A belt pulley is held on a 49.938 to 50.000 mm shaft by this taper lock bush, which carries 600 N m in a dry, dusty shop and fits over a 14 mm wide key standing 3.5 mm above the shaft, which drives it by its sides. From the hub's mouth and axis, the hub's seat is 108 mm across at the mouth and narrows by 4 degrees a side over 50.8 mm; half-round holes on a 101.6 mm circle open into it, a plain blind one at 0 degrees and two threaded 5/8 BSW at 95 and 265 degrees. Two 5/8 BSW screws, 31.75 mm long with 118 degree points blunted to 4 mm, run in those threads, push the bush inward with up to 40 kN each and must end below its face, and one must later jack it out; 10,000 bushes are needed a year.

The bush must shrink onto the shaft, take two screw points and let itself be pushed out. Grey iron, sand cast as a cored ring, saves drilling out a solid bar and bends closed with less force than steel.

The cone copies the hub's seat. The bore is 50.05 mm, so the largest shaft slides in and little closing is needed. A 1.5 mm slit lies opposite the jacking hole; the same saw cuts 9 mm into the far wall at each face to ease bending.

Two plain 16.67 mm pockets face the hub's threads with 0.4 mm around the screw. Their 118 degree floors, 34 mm deep at the tip, match the points and leave the screws 1.1 mm below the face. The third half hole is tapped right through, so a screw in it pushes on the floor of the hub's blind hole.

The keyway sits between a pocket and the jacking hole, away from the thinned wall. The holes are drilled before turning opens them, and slitting comes last because the ring springs.

CAD program (build123d, mm):

```python
"""Bush. Large face on z = 0, cone toward -z, keyway toward +x; the hub's 0 degrees lies at 50 degrees here."""

from math import radians, sqrt, tan
from build123d import *

LARGE_D = 108
LENGTH = 50.8
TAPER = 4  # a side
SMALL_D = LARGE_D - 2 * LENGTH * tan(radians(TAPER))
CHAMFER = 0.8
SHAFT = 50
BORE = SHAFT + 0.05
BORE_CHAMFER = 0.5  # lead-in for the shaft
KEY_WIDTH = 14
KEY_DEPTH = 3.9  # the middle of 3.8 +0.2, so that the bush closes on the shaft and stays clear of the key's top
KEY_FLOOR = SHAFT + KEY_DEPTH - BORE / 2
KEY_RADIUS = 0.3
SLIT = 1.5
SLIT_ANGLE = -130  # from the keyway
RELIEF_FLOOR = SHAFT / 2 + 9  # on both faces
SAW_D = 125
SAW_ARBOR = 32
SAW_STANDOFF = SAW_ARBOR / 2 + 1  # its centre, off the face
SAW_OFFSET = sqrt((SAW_D / 2)**2 - SAW_STANDOFF**2) - RELIEF_FLOOR  # and from the axis toward the slit
HOLE_CIRCLE = 101.6
POCKET_ANGLES = (SLIT_ANGLE - 85, SLIT_ANGLE + 85)
POCKET_D = 25.4 * 21 / 32  # clears the screw, and backs it in the hub's half thread
POCKET_DEPTH = 29
DRILL_POINT = 118
POCKET_TIP = POCKET_D / 2 / tan(radians(DRILL_POINT / 2))
JACK_ANGLE = SLIT_ANGLE + 180
THREAD_D = 15.875
HANGING = (Align.CENTER, Align.CENTER, Align.MAX)
OUTWARD = (Align.MIN, Align.CENTER)

with BuildPart() as bush:
    with BuildSketch(Plane.XZ) as wall:
        Polygon((BORE / 2, 0), (BORE / 2, -LENGTH), (SMALL_D / 2, -LENGTH), (LARGE_D / 2, 0), align=None)
        chamfer(wall.vertices().sort_by(Axis.X)[-2:], CHAMFER)
        chamfer(wall.vertices().sort_by(Axis.X)[:2], BORE_CHAMFER)
    revolve(axis=Axis.Z)

    # Plain pockets: the screws push on their drill-point floors and drive the cone into the hub
    for angle in POCKET_ANGLES:
        with PolarLocations(HOLE_CIRCLE / 2, 1, angle):
            Hole(POCKET_D / 2, POCKET_DEPTH)
            with Locations((0, 0, -POCKET_DEPTH)):
                Cone(0, POCKET_D / 2, POCKET_TIP, align=HANGING, mode=Mode.SUBTRACT)

    # Threaded half hole: one screw, moved here, jacks the bush out again
    with PolarLocations(HOLE_CIRCLE / 2, 1, JACK_ANGLE):
        Hole(THREAD_D / 2)  # tapped right through

    # Keyway
    with BuildSketch():
        RectangleRounded(KEY_FLOOR, KEY_WIDTH, KEY_RADIUS, align=OUTWARD)
    extrude(amount=-LENGTH, mode=Mode.SUBTRACT)

    # Slit and relief, one kerf
    with BuildSketch(Plane.XZ.rotated((0, 0, SLIT_ANGLE))):
        with Locations((SAW_OFFSET, SAW_STANDOFF), (SAW_OFFSET, -LENGTH - SAW_STANDOFF)):
            Circle(SAW_D / 2)
    extrude(amount=SLIT / 2, both=True, mode=Mode.SUBTRACT)

result = bush.part
```
